Gas springs of 200 N hold a shunter's battery lid open. Design the piece that gives each spring its upper pivot under the lid's 3 mm sheet, 160 a year. The pivot's axis lies 12 mm below the sheet. The spring's eye, 16 mm across and 10 mm wide, turns on an 8 mm shoulder screw with an M6 thread 11 mm long, and a 5 mm spacer keeps it off this piece. As the lid opens, the push swings through about 100° in the plane of the eye. Batteries lie close by, lower down, so no loose hardware should be able to drop during fitting.

The force is small. 200 N acting 15 mm from the middle of the plate makes 3 Nm, about 3 MPa at the root. The thread decides the thickness: 10 mm gives the M6 screw nearly its full length, and a tapped lug needs no nut that could fall onto the battery. That alone would meet the need only in part, for the steel screw and the spacer could still drop. So the spacer's designer is asked for a nylon spacer with a bore of 7.8 mm instead of 8.4, about 0.2 mm tight on the screw's shoulder. Before the spring goes into the vehicle, the screw is put through its eye and the spacer is pressed on from the other side, flush with the shoulder's end. The spring then carries both to the lug, and neither is loose over the battery. The shoulder is 16 mm long, which leaves the eye 16 - 10 - 5 = 1 mm of play, so it still turns. The battery is covered with an insulating mat all the same, in case the key slips.

In side view it is symmetrical, so it can't be welded on the wrong way round. The edge against the lid is 60 mm long, which spreads the push over the thin sheet. The sides run 5 mm square to the lid, then slope in to a rounded end 11 mm below the axis, and that leaves 8 mm of steel under the thread.

It is laser cut from S235 and welded to the lid. The thread is tapped afterwards, so heat and spatter can't spoil it, and the lug is painted with the lid.

CAD program (CadQuery, mm):

```python
"""Strut lug, lying flat: the origin is on the pivot's axis, and +y points up to the lid's sheet, at y = 12."""

import cadquery as cq


def both_ways(half):
    """An outline from its half at +x."""
    return [*half, *[(-x, y) for x, y in reversed(half) if x]]


DECK = 926
LID_T = 3
STRUT_HEAD = (530, 911)
STRUT_LUG_T = 10

top = DECK - LID_T - STRUT_HEAD[1]
lug = (
    cq.Workplane("XY")
    .polyline(both_ways([(10, -11), (30, top - 5), (30, top)]))
    .close()
    .extrude(STRUT_LUG_T / 2, both=True)
    .edges("|Z")
    .edges("<Y")
    .fillet(10)
    .faces(">Z")
    .workplane(origin=(0, 0, 0))
    .hole(6)
)

result = lug
```
